Power enters a 200 V motor through a receptacle that has to stand off from the frame, so that heavy leads can bend beneath it. Design what goes between. The datum is the centre of a bare, milled seat on the frame, 60.5 mm square.
- Frame: four M4 threads on a 44.45 mm square. A lead window, 35 mm across the motor by 19 mm along it, is centred 12.5 mm rearward. An earth lug under an M6 screw lies 20 mm to one side and 5 mm forward.
- Receptacle: flange 57.15 mm square, holes on the same 44.45 mm square, barrel 47.6 mm. Its solder cups end 13 mm below the flange.
- Four leads, 4.5 mm thick, bend at no less than 13.5 mm radius.
- Height: 50 mm at most.
- The receptacle must be earthed to the frame through this part.
- IP67 in coolant spray. 3,000 a year.

The job is a hollow tower that seals and conducts at both ends. Pressure die casting in A380 gives thin drafted walls and screw posts in one shot; only the two end faces, their rebates and the receptacle's hole are machined.

It is 34 mm high. The solder cups take 13 mm of that, which leaves 21 mm for leads that bend at 13.5 mm.

The foot is 59.5 mm square, inside the milled seat, and the sides taper to 55 mm at the top. Walls are 2.5 to 2.8 mm and the roof is 3.2 mm, bored to 48.5 mm for the barrel. Posts in the corners let four long M4 screws clamp receptacle, box and frame together. Their holes lie inside both gaskets, so each screw needs a bonded seal under its head; without it, coolant would run down the screw into the box.

A plain gasket would insulate the joints. Each end therefore has a rebate round its rim, 2.2 mm wide and 1.15 mm deep, for a 1.5 mm gasket. Rubber seals outside, and bare metal meets inside and carries the earth. Paint is masked off both faces.

CAD program (build123d, mm):

```python
"""Connector box."""

from build123d import *

CLEARANCE = {3: 3.4, 4: 4.5, 5: 5.5, 6: 6.6, 8: 9.0, 10: 11.0}
DIE_STOCK = 0.5
BOX_FOOT = 59.5
BOX_FOOT_HIGH = 4.8
BOX_LOW = 58.5
BOX_TOP = 55
BOX_HIGH = 34
BOX_CORNER = 4
BOX_WALL, BOX_ROOF, BOX_POST, BOX_REBATE = 2.8, 3.2, 10, 2.2
BOX_REBATE_DEEP = 1.15
POWER = dict(flange=57.15, thick=3.2, pitch=44.45, screw=4, thread=50.8, reach=25.3, barrel=47.6, hole=48.5)


def square_of(pitch):
    return [(a * pitch / 2, b * pitch / 2) for a, b in ((1, 1), (-1, 1), (-1, -1), (1, -1))]


BOX_FOOT_CORNER = BOX_CORNER + 0.5


def box_room_outline(inset, z):
    """The room in the box, between the four screw posts."""
    with BuildSketch(Plane.XY.offset(z)) as room:
        Rectangle(BOX_LOW - 2 * (BOX_WALL + inset), BOX_LOW - 2 * (BOX_WALL + inset))
        with Locations(*square_of(POWER["pitch"] + 10)):
            RectangleRounded(BOX_POST + 10 + 1.5 * inset, BOX_POST + 10 + 1.5 * inset, BOX_POST / 2 - 1.5, mode=Mode.SUBTRACT)
        edge = BOX_LOW / 2 - BOX_WALL - inset
        fillet([v for v in room.vertices() if abs(max(abs(v.X), abs(v.Y)) - edge) < 0.01], 1)
    return room.sketch


def connector_box_room():
    with BuildPart() as room:
        loft([box_room_outline(0, -DIE_STOCK).face(), box_room_outline(1.3, BOX_HIGH - BOX_ROOF).face()], ruled=True)
    return room.part


def connector_box_casting():
    s = DIE_STOCK
    with BuildPart() as casting:
        with BuildSketch(Plane.XY.offset(-s)):
            RectangleRounded(BOX_LOW, BOX_LOW, BOX_CORNER)
        with BuildSketch(Plane.XY.offset(BOX_HIGH + s)):
            RectangleRounded(BOX_TOP, BOX_TOP, BOX_CORNER)
        loft(ruled=True)
        with BuildSketch(Plane.XY.offset(-s)):
            RectangleRounded(BOX_FOOT, BOX_FOOT, BOX_FOOT_CORNER)
        extrude(amount=BOX_FOOT_HIGH + s, taper=2)
        add(connector_box_room(), mode=Mode.SUBTRACT)
        with Locations((0, 0, BOX_HIGH - BOX_ROOF)):
            Cone(POWER["hole"] / 2 - s, POWER["hole"] / 2 - s + 0.3, BOX_ROOF + s, align=None, mode=Mode.SUBTRACT)
        with Locations(*[(x, y, -s) for x, y in square_of(POWER["pitch"])]):
            Cone(CLEARANCE[4] / 2 + 0.9, CLEARANCE[4] / 2, BOX_HIGH + 2 * s, align=None, mode=Mode.SUBTRACT)
    return casting.part


def box_rim(across, corner, past=0):
    """The band round one end of the box that its rebate takes, and so much past its edge."""
    with BuildSketch() as rim:
        RectangleRounded(across + 2 * past, across + 2 * past, corner + past)
        RectangleRounded(across - 2 * BOX_REBATE, across - 2 * BOX_REBATE, corner - BOX_REBATE, mode=Mode.SUBTRACT)
    return rim.sketch


with BuildPart() as box:
    add(connector_box_casting())
    split(bisect_by=Plane.XY)
    split(bisect_by=Plane.XY.offset(BOX_HIGH), keep=Keep.BOTTOM)
    for across, corner, z in ((BOX_FOOT, BOX_FOOT_CORNER, 0), (BOX_TOP, BOX_CORNER, BOX_HIGH - BOX_REBATE_DEEP)):
        with BuildSketch(Plane.XY.offset(z)):
            add(box_rim(across, corner, 1))
        extrude(amount=BOX_REBATE_DEEP, mode=Mode.SUBTRACT)
    with Locations((0, 0, BOX_HIGH)):
        Hole(POWER["hole"] / 2, BOX_ROOF)

result = box.part
```
